- Fairs the gap between a drone's body and its removable right wing.
- Datum: centre plane; y aft from the body's main seam; z up from the chine.
- Wing root: 245 mm out at z 61, its face tilted for 2.65° of dihedral; chord 340 mm from y 23, about 48 mm thick.
- Body: its side lies about 165 mm out at z 61, with an opening of 156 × 48 mm centred on y 122, z 60.
- Passing the root face, heights from the chord line: a 29.8 mm spar at y 95, 3.5 up; a 22 × 10 mm plug at y 160, 2 up; an 8 mm pin at y 225.
- A 3 mm rib, which locates all three, stands inside the root face as far as y 262. It goes in from the body side.
- A 35 mm sleeve, into which the spar slides, runs from the body through this piece and ends in the rib, 1.25 mm inside the root face.
- A second fairing continues aft of y 300.
- Load: air at 25 m/s, about 0.4 kPa, and a share of the wing's twist from the rib. Rain.
- Quantity: 60 a year.

The spar carries the lift past this piece, which takes only air load and, from the rib bonded in it, a share of the wing's twist. A thin closed box is enough, and sintered PA12 gives its changing section without a mould. The walls are 1.1 mm. Where the box meets the body it ends in a 1.35 mm flange that follows the body's curve and is bonded to it. An opening in the rib's outline passes through that flange, so the rib can be pushed out to the root face. The holes for spar, pin and plug have 1.5 mm of play all round: the rib sets their position, and the fairing must not fight it. A 1.5 mm wall closes the rear at y 300 and gives the next fairing a face to bond to. The edge round the root is rounded to 2.2 mm.

The model, in CadQuery:

```python
"""Right shoulder."""

import math
import cadquery as cq

GLUE = 0.15  # bond line
HULL = [
    (-960, 49, 4, 0, -6, 3.6, 3.6, 0.3, 0.03), (-900, 74, 23, 0, -44, 3.6, 3.6, 0.3, 0.03),
    (-815, 100, 50, 0, -84, 3.3, 3.6, 0.3, 0.03), (-680, 130, 94, 0, -120, 2.9, 4, 0.24, 0.03),
    (-530, 152, 125, 0, -140, 2.7, 4.5, 0.2, 0.03), (-380, 165, 139, 0, -149, 2.7, 4.5, 0.2, 0.03),
    (-200, 174, 142, 0, -155, 2.7, 4.5, 0.2, 0.03), (0, 178, 140, 0, -160, 2.8, 4.5, 0.2, 0.03),
    (120, 177, 139, 0, -164, 2.9, 4.5, 0.2, 0.03), (260, 172, 133, -14, -168, 3, 4.5, 0.2, 0.03),
    (400, 162, 116, -31, -172, 3, 4.3, 0.2, 0.03), (600, 138, 70, -54, -172, 3, 3.8, 0.18, 0.03),
    (800, 101, 6, -78, -167, 2.7, 2.9, 0.1, 0.02), (920, 68, -27, -95, -163, 2, 2, 0, 0),
    (960, 64, -31, -95, -159, 2, 2, 0, 0), (1120, 61, -34, -95, -156, 2, 2, 0, 0),
]
HULL_STEP = 40
SHOULDER = [(105, 3.5, 458, 1.7, 4.2), (135, 4, 432, 1.52, 3.6), (162, 6.5, 405, 1.35, 2.7), (180, 12, 387, 1.22, 1.85),
            (197, 18, 374, 1.13, 1.36), (217, 21.5, 366.5, 1.06, 1.12), (236, 22.7, 363.8, 1.02, 1.04), (252, 23.3, 362.6, 0.99, 0.98)]
SHOULDER_R, SHOULDER_RIB_END, SHOULDER_SPLIT = 2.2, 262, 300  # in two pieces to fit the printer
FAIRING_WALL = 1.1
FLANGE_T = 1.5
WING_ROOT = (245, 0, 61)
DIHEDRAL = 2.65
ROOT_CHORD = 340
THICKNESS = 0.14
CAMBER = 0.014
FLAP = 60
FLAP_HALF = 9
EDGE_HALF = 1
LAND = 14
SPAR = (95, 3.5)
SPAR_D = 29.8
PIN_Y = 225
PLUG_Y = 160
PLUG = (22, 10)
WING_WAY = (PLUG_Y, 2)


def sin(angle):
    return math.sin(math.radians(angle))


def cos(angle):
    return math.cos(math.radians(angle))


def block(x=(-500, 500), y=(-1100, 1700), z=(-600, 600)):
    return cq.Solid.makeBox(x[1] - x[0], y[1] - y[0], z[1] - z[0], cq.Vector(x[0], y[0], z[0]))


def bisect(values, x):
    """How many of the rising values are not above x."""
    return sum(v <= x for v in values)


def between(rows, x):
    """The row at x, on curves that pass through the given rows and never overshoot them."""
    rates = [[(v - u) / (b[0] - a[0]) for u, v in zip(a, b)] for a, b in zip(rows, rows[1:])]
    slopes = [rates[0], *([2 * p * q / (p + q) if p * q > 0 else 0 for p, q in zip(a, b)] for a, b in zip(rates, rates[1:])), rates[-1]]
    k = min(max(bisect([r[0] for r in rows], x) - 1, 0), len(rows) - 2)
    h = rows[k + 1][0] - rows[k][0]
    t = (x - rows[k][0]) / h
    return [(1 + 2 * t) * (1 - t) ** 2 * a + t * (1 - t) ** 2 * h * p + t * t * (3 - 2 * t) * b + t * t * (t - 1) * h * q
            for a, b, p, q in zip(rows[k], rows[k + 1], slopes[k], slopes[k + 1])]


def evenly(fine, count):
    """Points at even steps along a finely divided curve."""
    run = [0]
    for a, b in zip(fine, fine[1:]):
        run.append(run[-1] + (b - a).Length)
    spots = [(bisect(run, s := run[-1] * k / count) - 1, s) for k in range(1, count)]
    return [fine[0], *(fine[i] + (fine[i + 1] - fine[i]) * ((s - run[i]) / (run[i + 1] - run[i])) for i, s in spots), fine[-1]]


def quadrant(power, steps=120):
    """A quarter of a full ellipse, from (1, 0) to (0, 1)."""
    return [(abs(cos(90 * k / steps)) ** (2 / power) * (k < steps), sin(90 * k / steps) ** (2 / power)) for k in range(steps + 1)]


def curve(points, start=None, end=None):
    ends = [start.normalized() * (points[1] - points[0]).Length, end.normalized() * (points[-1] - points[-2]).Length] if start else None
    return cq.Edge.makeSpline(points, tangents=ends, parameters=list(range(len(points))), scale=False)


def inset(points, beyond, ways, square_to, wall):
    """Points of a section, moved inward in their plane so far that the wall is even. beyond: the same points a step further on."""
    out = []
    for p, q, way in zip(points, beyond, ways):
        flat = way.cross(square_to).normalized()
        out.append(p + flat * (wall / abs(flat.dot(way.cross(q - p).normalized()))))
    return out


def hull_quarter(y, up):
    """Points from the chine to the centre line, and the curve's direction at both ends."""
    _, half, top, chine, bottom, n_up, n_low, lean, keel = between(HULL, y)
    high, power, sign = (top - chine, n_up, 1) if up else (chine - bottom, n_low, -1)
    if up:
        lean, keel = min(lean, 0.1), keel * min(max((y - 380) / 120, 0), 1)
    fine = [cq.Vector(x := (half - lean * high * s) * c, y, chine + sign * (high - keel * x) * s) for c, s in quadrant(power)]
    return evenly(fine, 8), cq.Vector(-lean, 0, sign), cq.Vector(-1, 0, sign * keel)


def hull(wall=0.0):
    """The whole body; with wall, what lies that far inside its skin."""
    wires = []
    for y in range(HULL[0][0], HULL[-1][0] + 1, HULL_STEP):
        arcs = []
        for up in (True, False):
            points, start, end = hull_quarter(y, up)
            sign = 1 if up else -1
            ways = [cq.Vector(0, 0, 1), *((b - a) * sign for a, b in zip(points, points[2:])), cq.Vector(-sign, 0, 0)]
            points = inset(points, hull_quarter(y + 1, up)[0], ways, cq.Vector(0, 1, 0), wall)
            if not up:
                points[0] = arcs[0].startPoint()
            arcs.append(curve(points, start, end))
        wires.append(cq.Wire.assembleEdges(arcs + [a.mirror("YZ") for a in arcs]))
    return cq.Solid.makeLoft(wires)


def foil(chord, v):
    """The wing section's upper and lower height, v behind the leading edge. It ends in a straight wedge."""
    wedge = lambda v: EDGE_HALF + (chord - v) * (FLAP_HALF - EDGE_HALF) / FLAP
    naca = lambda u: 5 * THICKNESS * chord * (0.2969 * u ** 0.5 - 0.126 * u - 0.3516 * u ** 2 + 0.2843 * u ** 3 - 0.1015 * u ** 4)
    curved = chord - FLAP - LAND
    if v >= curved:
        return wedge(v), -wedge(v)
    u = v / curved
    half = naca(v / chord) + (wedge(curved) - naca(curved / chord)) * u
    camber = CAMBER * chord * 6.75 * u * (1 - u) ** 2
    return camber + half, camber - half


def foil_points(chord, length, count=11):
    """(v, z) from the upper side at length, round the nose, to the lower side at length."""
    steps = [length * (k / count) ** 2 for k in range(count + 1)]
    return [(v, foil(chord, v)[0]) for v in steps[::-1]] + [(v, foil(chord, v)[1]) for v in steps[1:]]


def shoulder_points(x):
    _, nose, tail, above, below = between(SHOULDER, x)
    return [cq.Vector(x, nose + v * (tail - nose) / ROOT_CHORD, WING_ROOT[2] + (z + math.copysign(1.4, z) * (v / ROOT_CHORD) ** 4) * (above if z > 0 else below))
            for v, z in foil_points(ROOT_CHORD, ROOT_CHORD)]


WING = cq.Location(cq.Vector(*WING_ROOT), cq.Vector(0, 1, 0), -DIHEDRAL)
OUTWARD = cq.Vector(cos(DIHEDRAL), 0, sin(DIHEDRAL))


def wing_plane(offset):
    """The plane of a wing section, with y and z of the wing for x and y."""
    return cq.Plane(cq.Vector(*WING_ROOT) + OUTWARD * offset, cq.Vector(0, 1, 0), OUTWARD)


def shoulder(wall=0.0):
    """The fairing between body and wing, up to the root's plane."""
    wires = []
    for k in range(11):
        x = SHOULDER[0][0] + (SHOULDER[-1][0] - SHOULDER[0][0]) * k / 10
        points = shoulder_points(x)
        ways = [b - a for a, b in zip(points[:1] + points, points[1:] + points[-1:])]
        points = inset(points, shoulder_points(x + 1), ways, cq.Vector(-1, 0, 0), wall)
        for end in (0, -1):
            points[end] -= cq.Vector(0, wall * math.hypot(1, (shoulder_points(x + 1)[0] - shoulder_points(x)[0]).y), 0)
        wires.append(cq.Wire.assembleEdges([curve(points), cq.Edge.makeLine(points[-1], points[0])]))
    return (
        cq.Workplane(obj=cq.Solid.makeLoft(wires))
        .cut(block((-wall, 50)).moved(WING))
        .edges()
        .filter(lambda e: e.BoundingBox().xmax > 200)
        .fillet(SHOULDER_R - wall)
    )


def root_holes(play):
    """Where spar, pin and plug pass the root, as faces on XY with y and z of the wing for x and y."""
    return (
        cq.Sketch()
        .push([WING_WAY])
        .rect(PLUG[0] + 2 * play, PLUG[1] + 2 * play)
        .reset()
        .vertices()
        .fillet(3 + play)
        .reset()
        .push([SPAR])
        .circle(SPAR_D / 2 + play)
        .reset()
        .push([(PIN_Y, 0)])
        .circle(4 + play)
        .reset()
    )


def make_shoulder():
    """A closed box that is bonded to the body by a flange."""
    section = wing_plane(-25)
    rib_space = shoulder(FAIRING_WALL + GLUE).intersect(block(y=(0, SHOULDER_RIB_END + 2)))
    rib_way = rib_space.val().intersect(cq.Face.makePlane(1000, 1000, section.origin, section.zDir)).Faces()[0]
    inside = shoulder(FAIRING_WALL).intersect(block(y=(0, SHOULDER_SPLIT - FLANGE_T))).cut(hull(-FLANGE_T))
    part = (
        shoulder()
        .intersect(block(y=(0, SHOULDER_SPLIT)))
        .cut(inside)
        .cut(hull(-GLUE))
        .cut(cq.Solid.extrudeLinear(rib_way.translate(OUTWARD * -20), OUTWARD * -100))
    )
    for face in root_holes(1.5).faces().vals():
        part = part.cut(cq.Solid.extrudeLinear(face.moved(wing_plane(-5).location), cq.Vector(10, 0, 0)))
    return part


result = make_shoulder().mirror("YZ")
```
